- The only piece of a clamp that touches the workpiece, which may have a finished face and must not be marked.
- Sits in the end of a steel bolt. Datum: the bolt's flat end face, 7.6 mm across. In it is a hole 5 mm across and 2.8 mm deep, widened to 5.5 mm between 1.5 and 2.8 mm deep.
- Load: 168 N normally, 337 N at most, straight along the axis. Stops on the fixture take all side loads.
- Must stay in when the bolt lifts off oily work, and be replaceable when worn.
- Coolant, -20 to 80 °C.
- 2,000 a year, plus spares.

PTFE is softer than any metal workpiece and coolant doesn't attack it. It is slippery, which is acceptable because the stops hold the work sideways. At this number it is turned from rod.

The rim is 7 mm across and 1.6 mm thick, with a 0.3 mm radius on its working edge. The flat left inside that radius is 6.4 mm across, so it sees 5.2 MPa normally and 10.5 MPa at most. PTFE creeps under that, so I treat the pad as a wearing part.

The stem is 5.08 mm, a light press in the hole, and ends in a barb that swells to 5.25 mm and springs out in the widened part. Its tip tapers to 4.8 mm to start it. The stem is as long as the hole is deep, so it bottoms there and shares the load with the rim.

The part in build123d (millimetres):

```python
"""Pad."""

from build123d import *

LEAD_IN = 0.3
PAD_D, PAD_H = 7, 1.6
PAD_STEM_D, PAD_STEM_L, PAD_PRESS = 5, 2.8, 0.08  # the stem bottoms, and shares the load with the rim
PAD_BARB_D = 5.25
PAD_BARB_L = 1.1
PAD_TIP_D = 4.8
UP = (Align.CENTER, Align.CENTER, Align.MIN)
DOWN = (Align.CENTER, Align.CENTER, Align.MAX)

with BuildPart() as pad:
    Cylinder(PAD_D / 2, PAD_H, align=DOWN)
    Cylinder((PAD_STEM_D + PAD_PRESS) / 2, PAD_STEM_L - PAD_BARB_L, align=UP)
    with Locations((0, 0, PAD_STEM_L)):
        Cone(PAD_BARB_D / 2, PAD_TIP_D / 2, PAD_BARB_L, align=DOWN)
    fillet(pad.edges().group_by(Axis.Z)[0], LEAD_IN)

result = pad.part
```
